Sixty times a year, a wet tray on a food robot's gripper needs its rear end closed so that wash water leaves only there, at both lower corners, when the robot tips the tool back. The tray is a channel of 1.5 mm stainless 304; measured from the middle of its floor's underside, the inner faces of its sides are at ±93.5 mm, the floor's top is at 1.5 mm, the rims are at 36 mm, and the inner corners have a 2 mm radius. The wall also stiffens the channel's end when somebody leans on the tray with 150 N.

A flat sheet is enough, since the channel already has the bends. I take the channel's own material and thickness, stainless 304 at 1.5 mm, so that both sides of the weld heat alike and resist washing alike.

The laser cuts the outline to 186.4 mm wide, which leaves a 0.3 mm weld gap at each side. The lower edge sits on the floor and the upper edge ends flush with the rims, 34.5 mm higher.

Both lower corners are cut away. With the channel's side they form openings 10 mm wide and 6 mm high, right at floor level, so no sill holds water back. Their inner upper corners are rounded to 4 mm, which leaves no sharp notch for residue. Between the openings the lower edge is straight and can be welded shut. Two 3.2 mm holes, 65 mm apart, lie 5 mm below the rim.

The part in CadQuery (millimetres):

```python
"""Drain wall, drawn lying flat: y is the height above the underside of the tray's floor, z the sheet's thickness."""

import cadquery as cq

TRAY_W, TRAY_H = 190, 36
SHEET = 1.5
WALL_GAP = 0.3  # weld gap at each side
WALL_HOLE_D, WALL_HOLE_PITCH, WALL_HOLE_DROP = 3.2, 65, 5
DRAIN_W, DRAIN_H, DRAIN_R = 10, 6, 4
WALL_HOLES = [(side * WALL_HOLE_PITCH / 2, TRAY_H - WALL_HOLE_DROP) for side in (-1, 1)]


def make_end_wall():
    return (
        cq.Workplane("XY")
        .moveTo(0, SHEET)
        .rect(TRAY_W - 2 * (SHEET + WALL_GAP), TRAY_H - SHEET, centered=(True, False))
        .pushPoints(WALL_HOLES)
        .circle(WALL_HOLE_D / 2)
        .extrude(SHEET)
    )


# the drains take away both lower corners of the wall
drain_profile = (
    cq.Sketch()
    .push([(side * (TRAY_W / 2 - SHEET), SHEET) for side in (-1, 1)])
    .rect(2 * DRAIN_W, 2 * DRAIN_H)
    .reset()
    .vertices()
    .fillet(DRAIN_R)
    .reset()
)
drains = cq.Workplane("XY").placeSketch(drain_profile).extrude(SHEET)

result = make_end_wall().cut(drains)
```
